Two people lift a 70 kg machine by folding handles on a box of 0.91 mm stainless sheet. The sheet alone would buckle. Design the reinforcement behind each handle, 800 a year.

Take the handle's pivot height as zero, on the handle's centre line. The handle's base is 100 x 38 mm and is held by five 4 mm rivets: at 13 mm up, in the middle and 40 to each side; at 13 mm down, 18 to each side. When lifted, the grip stands 63 mm out from the wall and carries 343 N.

Inside the box, the wall is free from 151 mm below the pivot to 24 above it, where a folded rim begins. You may use 120 mm of width and 12 mm of depth. But a 3.5 mm deck screw, which holds the rim, comes down through it to 17.5 mm above the pivot; its axis is 20 mm to one side of the centre line and 7.2 mm from the wall's inside. It is dry in there. Every gram counts against the lifting limit.

A pull of 343 N at 63 mm is 21.6 N m, and thin sheet can't take that round a handle only 38 mm high. The reinforcement should spread it down the full wall, so that the couple acts on a long arm.

I make it a flat plate 100 mm wide and 170.8 mm high, from 148.8 below the pivot to 22 above. That leaves about 2 mm at both ends. The deck screw's near side is 5.4 mm from the wall, so a plate of 4.76 mm passes behind it with 0.7 mm to spare. On an arm of 170.8 mm the couple is 126 N at each end. The plate bends most at the two lower rivets, 135.8 mm from its lower end, with 17.2 N m. The net width there is 91.8 mm; with 4.76 mm of thickness the stress is about 50 N/mm², comfortable for aluminium 6061-T6. The same plate in steel would weigh nearly three times its 220 g.

The corners are rounded by 5 mm. The outline is cut by laser, and the five 4.1 mm rivet holes are drilled, so the rivets fill them properly. The plate is symmetrical about its centre line, so either side of the box takes it.

CAD program (build123d, mm):

```python
"""Handle doubler. It leads a handle's moment down the inside of the thin wall. Its y = 0 is the handle's pivot."""

from build123d import *

PLATE = 4.76
STAND_TOP = 540
ANGLE, ANGLE_WALL = 34.925, 3.175
DECK_Z = 688
BOX_Z = STAND_TOP - ANGLE + ANGLE_WALL
Z = Vector(0, 0, 1)
UP = (Align.CENTER, Align.CENTER, Align.MIN)


def facing(point, way):
    """A place whose z points that way."""
    return Plane(point, z_dir=way).location


def holes(points, way, d, depth):
    """Round holes that start at the points and run that way."""
    with Locations(*(facing(p, way) for p in points)):
        Cylinder(d / 2, depth, align=UP, mode=Mode.SUBTRACT)


def level(spots, z):
    return [(x, y, z) for x, y in spots]


HANDLE_Z = 661
HANDLE_RIVETS = ((-40, 13), (0, 13), (40, 13), (-18, -13), (18, -13))
DOUBLER_W, DOUBLER_FROM, DOUBLER_TO = 100, BOX_Z + 4, DECK_Z - 5

with BuildPart() as p:
    with BuildSketch():
        with Locations((0, (DOUBLER_FROM + DOUBLER_TO) / 2 - HANDLE_Z)):
            RectangleRounded(DOUBLER_W, DOUBLER_TO - DOUBLER_FROM, 5)
    extrude(amount=PLATE)
    holes(level(HANDLE_RIVETS, 0), Z, 4.1, PLATE)

result = p.part
```
